- Forms the rim of a guard round the lower end of a drive chain, between two flat side plates 23.5 mm apart.
- Datum: the chain wheel's axis.
- The wheel's pitch radius is 60.7 mm. A pinion of 30.5 mm pitch radius stands 274.5 mm away, at 71.3° above horizontal, ahead of the wheel.
- Chain plates are 11.8 mm high; the slack run may sag by 5 mm.
- A deck's underside lies 140 mm above the axis; the chain carries on upward through it.
- The ground is 202 mm below the axis, and every millimetre of clearance counts.
- Loads: grass, mud and the odd stone; no drive load.
- Chain oil inside, hosing outside. Yearly need: 600.

The chain's outer edge runs at 60.7 + 5.9 = 66.6 mm from the axis. I put the band's inner face at 73 mm, which leaves about 6 mm for the sagging run. A larger radius would only cost ground clearance; as it is, the band's lowest point is 127 mm up.

The strip follows the chain: an arc of about 193° under the wheel, then two straight legs parallel to the runs. The legs end 1 mm below the deck, so the guard is open at the top, where the chain leaves it.

Nothing but dirt presses on it, so 1.5 mm DC01 will do. It is cut by laser as a straight strip about 526 mm long and 23.5 mm wide, then rolled. One edge is welded to a side plate; the free edge closes against the other plate, so band and side plate come off together.

CAD program (FreeCAD, mm):

```python
"""Case band."""

import math
import FreeCAD as App
import Part
from FreeCAD import Vector

SPROCKET_Z = 202
CHAIN_PITCH = 12.7
CHAIN_C = 274.55
WHEEL_TEETH = 30
PINION_TEETH = 15
MOTOR_Z = 462
CHAIN_LEAN = math.degrees(math.asin((MOTOR_Z - SPROCKET_Z) / CHAIN_C))
WHEEL_PITCH_R, PINION_PITCH_R = (CHAIN_PITCH / 2 / math.sin(math.pi / n) for n in (WHEEL_TEETH, PINION_TEETH))
CHAIN_TAPER = math.degrees(math.asin((WHEEL_PITCH_R - PINION_PITCH_R) / CHAIN_C))
CASE_R = 73
CASE_W = 23.5
BAY_TUBE = 40
BAY_Z = 322
BAY_TOP = BAY_Z + BAY_TUBE / 2
SHEET = 1.5


def polar(r, degrees):
    return Vector(r * math.cos(math.radians(degrees)), 0, r * math.sin(math.radians(degrees)))


def case_profile(r, top, thickness):
    """Side view of the chain case about the sprocket's axis: an arc of radius r, and two legs beside the chain up to the height top, as a face with the sheet's thickness centred on that line."""
    rear, front = CHAIN_LEAN + 90 - CHAIN_TAPER, CHAIN_LEAN - 90 + CHAIN_TAPER
    legs = [(polar(r, rear), polar(1, rear - 90)), (polar(r, front), polar(1, front + 90))]
    a_leg, b_leg = [way * ((top - foot.z) / way.z) for foot, way in legs]

    sides = []
    tops = []
    for radius in (r - thickness / 2, r + thickness / 2):
        a, b = polar(radius, rear), polar(radius, front)
        a_top, b_top = a + a_leg, b + b_leg
        sides.append([
            Part.LineSegment(a_top, a).toShape(),
            Part.Arc(a, polar(radius, CHAIN_LEAN + 180), b).toShape(),
            Part.LineSegment(b, b_top).toShape(),
        ])
        tops.append((a_top, b_top))

    inner, outer = sides
    (a_inner, b_inner), (a_outer, b_outer) = tops
    a_end = Part.LineSegment(a_outer, a_inner).toShape()
    b_end = Part.LineSegment(b_inner, b_outer).toShape()
    return Part.Face(Part.Wire(inner + [b_end] + outer[::-1] + [a_end]))


profile = case_profile(CASE_R + SHEET / 2, BAY_TOP - 1 - SPROCKET_Z, SHEET)
band = profile.translated(Vector(0, -CASE_W / 2, 0)).extrude(Vector(0, CASE_W, 0))

result = band
Part.show(result)
```
